This housing is the moving half of a robot wrist. It tilts 125° each way in a fork and carries the reducer that turns the tool. Payload 165 kg; tilt torque up to 2,300 N m.

Datum: where the tilt axis y meets the tool axis x.
- Tilt reducer: output face at y -52, 60 mm pilot 5 mm high, twelve M10 on 88 mm.
- Opposite: ball bearing 60 x 95 x 18, outer face at y 86; the fork's cheek begins at y 88.
- Tool reducer: flange 166 mm, seated at x 148; body 138 mm, reaching back to x 141; twelve M6 on 151 mm.
- Its input shaft runs in a ball bearing 20 x 52 x 15 at x 40 to 55.
- Two mitre gears, 51 mm across, mesh at the datum, their backs 40 mm out, in grease.
- The fork's round neck behind has a radius of 58 mm from x -114 backward.
- Dusty hall; 200 a year.

Two crossing hollow bodies with four bearing and reducer seats suit a cored sand casting. Ductile iron expands almost like the steel rings, so the seats keep their fit when warm, and it holds the M10 threads.

The tilt barrel is 128 mm across with a 100 mm room for the gears, which leaves 14 mm of wall. Toward the ball bearing the room narrows to 84 mm and forms its shoulder. A 70 mm boss inside carries the input shaft's bearing.

From the barrel an 88 mm neck leads forward and flares to 166 mm only from x 108. At 125° of tilt the flare passes the fork's neck with 4 mm to spare. Both faces stay as cast, and each can stand over 1 mm proud: a flare from x 102 would leave just under 2 mm, so they might touch. The twelve M6 holes are drilled 15 mm deep, with 12.5 mm of thread for screws that reach 12 mm in. That leaves 1.9 mm of iron between holes and flare; holes 16.5 mm deep would leave 0.7 mm, and could break through where the casting is low.

Twelve M10 screws at about 50 kN each hold 12 × 50 × 0.15 × 0.044 = 4.0 kN m by friction, against 2.3. Lead-ins at the two reducer seats take O-rings. Four M10 ports serve for grease, and two 6 mm gauge holes for setting the axes.

The model, in CadQuery:

```python
"""Tilt housing."""

import cadquery as cq

PITCH = {6: 1, 10: 1.5}
BEARINGS = {"6012": (60, 95, 18), "6304": (20, 52, 15)}
LEAD = 0.8  # lead-in chamfer of bores
THIN_LEAD = 2.05
SLIP = 0.04

J5_FACE, J5_PILOT = -52, 60
J6_BODY_D = 138
TILT_FACE, TILT_SIDE = 148, 86


def drilled(points, d, depth):
    """Blind holes with a pointed end, down from the workplane."""
    r = d / 2
    bit = (
        cq.Workplane("XZ")
        .polyline([(0, 1), (r, 1), (r, -depth), (0, -depth - 0.6 * r)])
        .close()
        .revolve(360, (0, 0, 0), (0, 1, 0))
        .val()
    )
    return points.eachpoint(lambda loc: bit.moved(loc), True)


def tapped(face, pcd, d, depth):
    """The threads of these screws in the piece underneath."""
    points = face.polarArray(pcd / 2, 15, 360, 12)
    core = drilled(points, d - PITCH[d], depth + 2.5 * PITCH[d])
    return points.circle(d / 2).extrude(-depth).union(core)


def zero_hole(plane, origin):
    """A gauge with two pins enters such a hole on each side of a joint, and so masters its encoder."""
    return drilled(cq.Workplane(plane, origin=origin), 6, 8)


def turned_x(profile):
    """Revolves corners (x, radius) about the X axis."""
    return cq.Workplane("XY").polyline(profile).close().revolve(360, (0, 0, 0), (1, 0, 0))


def turned_y(profile):
    """Revolves corners (radius, y) about the Y axis."""
    return cq.Workplane("XY").polyline(profile).close().revolve(360, (0, 0, 0), (0, 1, 0))


# Skin
neck = (
    turned_x([(20, 0), (20, 44), (108, 44), (134, 83), (TILT_FACE, 83), (TILT_FACE, 0)])
    .edges(cq.selectors.NearestToPointSelector((108, 0, 0)))
    .fillet(12)  # clears the fork's neck by 4 at full tilt
)
skin = (
    cq.Workplane("XZ", origin=(0, TILT_SIDE, 0))
    .circle(64)
    .extrude(TILT_SIDE - J5_FACE)
    .union(neck)
)

# Room inside, with a boss around the inner bearing of the neck
room = (
    cq.Workplane("XZ", origin=(0, 58, 0))
    .circle(50)
    .extrude(86)
    .faces("<Y").edges().fillet(8)
    .faces(">Y").edges().fillet(4)
    .cut(cq.Workplane("YZ", origin=(36, 0, 0)).circle(35).extrude(24))
)

# Bores and machined seats
side_r = BEARINGS["6012"][1] / 2
side_bore = turned_y([
    (0, 50), (42, 50), (42, TILT_SIDE - 18), (side_r, TILT_SIDE - 18),
    (side_r, TILT_SIDE - LEAD), (side_r + LEAD, TILT_SIDE), (0, TILT_SIDE),
])

inner_r = BEARINGS["6304"][1] / 2
body_r = J6_BODY_D / 2 + SLIP
neck_bore = turned_x([
    (0, 0), (0, 28), (39, 28), (39, inner_r), (58, inner_r), (58, 30),
    (TILT_FACE - 8, 30), (TILT_FACE - 8, body_r), (TILT_FACE - THIN_LEAD, body_r),
    (TILT_FACE, body_r + THIN_LEAD), (TILT_FACE, 0),
])

pilot_r = J5_PILOT / 2
pilot_bore = turned_y([
    (0, J5_FACE), (pilot_r + THIN_LEAD, J5_FACE), (pilot_r, J5_FACE + THIN_LEAD),
    (pilot_r, J5_FACE + 10), (0, J5_FACE + 10),
])

housing = skin.cut(room).cut(side_bore).cut(neck_bore).cut(pilot_bore)

# Taps for the reducers
housing = housing.cut(tapped(cq.Workplane("XZ", origin=(0, J5_FACE, 0)), 88, 10, 17))
housing = housing.cut(tapped(cq.Workplane("YZ", origin=(TILT_FACE, 0, 0)), 151, 6, 12.5))  # the M6 holes end short of the flare

# Grease holes, above and below
housing = housing.cut(
    cq.Workplane("XY").pushPoints([(0, 20), (84, 0)]).circle(5).extrude(70, both=True)
)

housing = housing.cut(zero_hole("XY", (0, -40, 64)))
housing = housing.cut(zero_hole("XZ", (TILT_FACE - 7, -83, 0)))

result = housing
```
